Small machine modules stand on legs above a slotted table. Four legs join a 5 mm foot plate to a 6 mm top plate, with 150 mm between the plates. Both plates have 5.5 mm holes for M5 screws 14 mm long, which come from outside and reach up to 9.1 mm into the leg. The hole's centre is 8 mm from the plate's edges, and the leg must not stick out past them.

The heaviest case is a pneumatic shuttle that runs into its stop with 220 N sideways at the top plate. The top should move less than half a millimetre then. All legs of a stand must be equal in length, or the top will rock. Visible, indoors. There are five stands in a station, so 2000 a year.

Each leg takes 220 / 4 = 55 N sideways, and clamped plates hold both its ends square. A 12 mm round bar of 6061-T6 then moves 55 × 150³ / (12 × 69000 × 1018) = 0.22 mm, within the half millimetre. At its ends, where the thread weakens it, the stress is 4.1 N m / 165 mm³ = 25 MPa.

At 8 mm from the edge, a leg of 12 mm stays 2 mm inside the plate.

Both ends have an M5 thread 11 mm deep, more than the screws need, so they clamp before they bottom. A 0.3 mm chamfer breaks the edges.

The outside is bar stock as it comes. The lathe only cuts, faces, chamfers and taps, which suits 2000 pieces. Facing both ends to one stop gives the equal length.

The model, in build123d:

```python
"""Post."""

from build123d import *

DOWN = (Align.CENTER, Align.CENTER, Align.MAX)
EDGE = 0.3  # chamfer round both ends
PITCH = {2: 0.4, 2.5: 0.45, 3: 0.5, 4: 0.7, 5: 0.8, 6: 1.0, 8: 1.25}


def outline(points, plane=Plane.XY):
    """A face through points; a third number breaks that corner by so much."""
    path = []
    for before, (x, y, *broken), after in zip([points[-1], *points], points, [*points[1:], points[0]]):
        here = Vector(x, y)
        path += [here + (Vector(*other[:2]) - here).normalized() * broken[0] for other in (before, after)] if broken else [here]
    return plane * Face(Wire.make_polygon(path))


def turn(points, mode=Mode.ADD):
    """Revolves an outline of (radius, z) about z."""
    revolve(outline(points, Plane.XZ), Axis.Z, mode=mode)


def sleeve(outside, bore, z0, z1, edge=0):
    """The outline of a plain ring."""
    return [(r / 2, z, edge) if edge and r else (r / 2, z) for r, z in ((bore, z0), (outside, z0), (outside, z1), (bore, z1))]


def drill(places, diameter, depth):
    with Locations(*places):
        Cylinder(diameter / 2, depth, align=DOWN, mode=Mode.SUBTRACT)


def tap(places, size, depth, blind=True, spare=2):
    """Tapped holes; a blind one is drilled so many pitches deeper."""
    drill(places, size, depth)
    if blind:
        drill(places, size - PITCH[size], depth + spare * PITCH[size])


POST_D = 12
POST_L = 150

with BuildPart() as post:
    turn(sleeve(POST_D, 0, 0, POST_L, EDGE))
    tap([Pos(0, 0, POST_L), Rot(180, 0, 0)], 5, 11)

result = post.part
```
